- Carries the bearings of one overhung wheel on a pallet shuttle.
- Datum: the side plate's outer face, on the axle's axis; outward is positive.
- Side plate: 10 thick, bored 60, four M8 threads on a 76 circle.
- Axle: 25 journal from a shoulder at -5 out to the wheel, whose inner face is at 75. The wheel's load acts at 97.
- Bearings: two sealed 6205, 25 x 52 x 15, with inner rings fixed on the axle.
- The far side plate may stand up to 0.25 off its place either way, and must not squeeze the bearings.
- Next to it, 98.4 away, is another housing of 102 diameter. The rail's ledge is 60 below the axis.
- Load: 2.2 kN upward at the wheel, and for an instant up to 5 kN when a neighbour hangs over a gap.
- Dust and film scraps; no greasing.
- 800 a year.

The wheel hangs outboard of its support, so the bearings sit as far apart as the axle allows. One starts inside the side plate, the other ends just before the wheel. With 59 between their middles, the outer one takes 5 x 95 / 59 = 8.1 kN at the gap, just over a 6205's static rating of 7.8: to be tested.

Both slide in a single 52 bore, cut in one chucking with the pilot and the flange's face, so they line up. A 3 lip outside and a circlip inside stand 0.5 further apart than the bearings need. The stack floats 0.25 each way, and the frame's width can't pinch it.

It is turned from C45. The 62 body leaves a 5 wall, and 8.1 kN x 51 mm gives only about 35 MPa at the flange. The flange is 92 across, which clears the neighbour by 1.4 and still holds the M8 heads. The body ends 2.75 short of the wheel.

The part in build123d (millimetres):

```python
"""Wheel housing."""

import math
from functools import cache
from build123d import *

BOTH = (-1, 1)
CLEAR = {4: 4.5, 5: 5.5, 6: 6.6, 8: 9, 10: 11, 12: 13.5, 16: 17.5, 20: 22}
SLIP = 0.04  # play of a pilot or a hub, taken off the shaft
SEAT = 0.01
END_PLAY = 0.25  # of the outer rings each way, so that the frame's width can't pinch the bearings
SIDE_X = 350
SIDE_T = 10
SIDE_OUT = SIDE_X + SIDE_T
WHEEL_BEARING = (25, 52, 15)  # 6205
WHEEL_BEARING_X = (355, 414)
HOUSING_PILOT, HOUSING_FLANGE, HOUSING_BODY, HOUSING_BOLTS, HOUSING_LIP = 60, (92, 10), 62, 76, (46, 3)
CIRCLIP = (55, 2, 2.15)  # DIN 472 for a 52 bore: groove, ring, groove's width
HOUSING_END = WHEEL_BEARING_X[1] + WHEEL_BEARING[2] + END_PLAY + HOUSING_LIP[1]


def grid(x, y):
    return [(s * x / 2, t * y / 2) for s in BOTH for t in BOTH]


def ring_of_four(circle):
    return grid(circle / math.sqrt(2), circle / math.sqrt(2))


def rod(d, z0, z1, mode=Mode.ADD):
    """A cylinder on the z axis."""
    with Locations((0, 0, (z0 + z1) / 2)):
        Cylinder(d / 2, abs(z1 - z0), mode=mode)


def holes(places, d, depth):
    with Locations(*places):
        Hole(d / 2, depth)


def half_section(*corners):
    """The section of a turned piece from its corners: (diameter, z), or (diameter, z, chamfer)."""
    spots, points = [Vector(c[0] / 2, c[1]) for c in corners], []
    for k, corner in enumerate(corners):
        ways = (spots[k - 1] - spots[k], spots[(k + 1) % len(spots)] - spots[k])
        points += [spots[k] + way.normalized() * corner[2] for way in ways] if len(corner) > 2 else [spots[k]]
    with BuildSketch(Plane.XZ) as section:
        Polygon(*points, align=None)
    return section.sketch


@cache
def make_wheel_housing():
    """Both bearings slide into one bore, and float between a lip and a circlip"""
    bore = WHEEL_BEARING[1] + SEAT
    inner, seat, end = -SIDE_T, WHEEL_BEARING_X[0] - END_PLAY - SIDE_OUT, HOUSING_END - SIDE_OUT
    flange, thick = HOUSING_FLANGE
    with BuildPart() as housing:
        revolve(half_section((bore, inner, 0.5), (HOUSING_PILOT - SLIP, inner, 1), (HOUSING_PILOT - SLIP, 0), (flange, 0, 0.5), (flange, thick, 1), (HOUSING_BODY, thick),
                             (HOUSING_BODY, end, 1), (HOUSING_LIP[0], end), (HOUSING_LIP[0], end - HOUSING_LIP[1]), (bore, end - HOUSING_LIP[1])), Axis.Z)
        rod(CIRCLIP[0], seat - CIRCLIP[2], seat, Mode.SUBTRACT)
        holes(ring_of_four(HOUSING_BOLTS), CLEAR[8], thick)
    return housing.part


result = make_wheel_housing()
```
